The back of an outdoor play counter is open for the child who sells, and this piece closes only its upper part and helps to keep the frame square. Measured from mid-length at the top's underside, it lies against the rear legs, which have pilots for 4 mm screws 356 mm each way, 14 and 74 mm down, and against a rail with one such pilot at mid-length, 24 mm down; it also covers the rear edges of the end cladding, whose outer faces are 385 mm each way. A sideways push on the counter puts about 6 N·m into each leg joint, the top overhangs the legs by 12 mm, and 150 mm must stay open above a shelf that lies 298 mm down. Make 200 a year.

To resist the sideways push, the board needs two screws well apart on each leg. The pilots are 60 mm apart, so 6 N·m puts about 100 N on each screw. A planed pine board 92 mm wide holds both, 18 and 14 mm from its edges, and leaves 206 mm open above the shelf.

It is 12 mm thick, which brings its face flush with the edge of the top. Its 770 mm length covers the end cladding. The fifth screw ties the middle to the rail.

The holes are 4.5 mm, with 9 mm countersinks that set the heads 0.5 mm below the face, out of the way of hands. The stock comes with 2 mm eased long edges. The router drills the holes and rounds the outer edges of both sawn ends to the same radius, and then the board is varnished.

CAD program (CadQuery, mm):

```python
"""Rear board. The origin is the middle of its outer face, 46 mm below the top's underside; +y points up and +z outward."""

import cadquery as cq

WIDTH = 770
BOARD_T, BOARD_W, BOARD_R = 12, 92, 2  # planed board with eased edges
SCREW_D = 4
CLEAR_D = 4.5
SINK = 0.5  # heads lie so far below the face
SINK_D = 2 * (SCREW_D + SINK)
FACE_SCREW_X = 356  # from mid-length to the pilots in the legs
FACE_OUT, FACE_IN = 14, 18  # the leg screws, from the board's upper and lower edge
ROW_DEPTH = 24  # the middle screw, from the board's upper edge
BOTH = (-1, 1)
FACE_ACROSS = (FACE_IN - BOARD_W / 2, BOARD_W / 2 - FACE_OUT)
FACE_SCREWS = [(s * FACE_SCREW_X, y) for s in BOTH for y in FACE_ACROSS] + [(0, BOARD_W / 2 - ROW_DEPTH)]
length = WIDTH
width = BOARD_W
screws = FACE_SCREWS

side = (
    cq.Workplane("XY", origin=(0, 0, -BOARD_T))
    .box(length, 2 * width, BOARD_T, centered=(True, True, False))
    .edges("|Y and >Z")
    .fillet(BOARD_R)
)

result = (
    cq.Workplane("XY", origin=(0, 0, -BOARD_T))
    .box(length, width, BOARD_T, centered=(True, True, False))
    .edges("|X")
    .fillet(BOARD_R)
    .intersect(side)
    .faces(">Z")
    .workplane(origin=(0, 0, 0))
    .pushPoints(screws)
    .cskHole(CLEAR_D, SINK_D, 90)
)
```
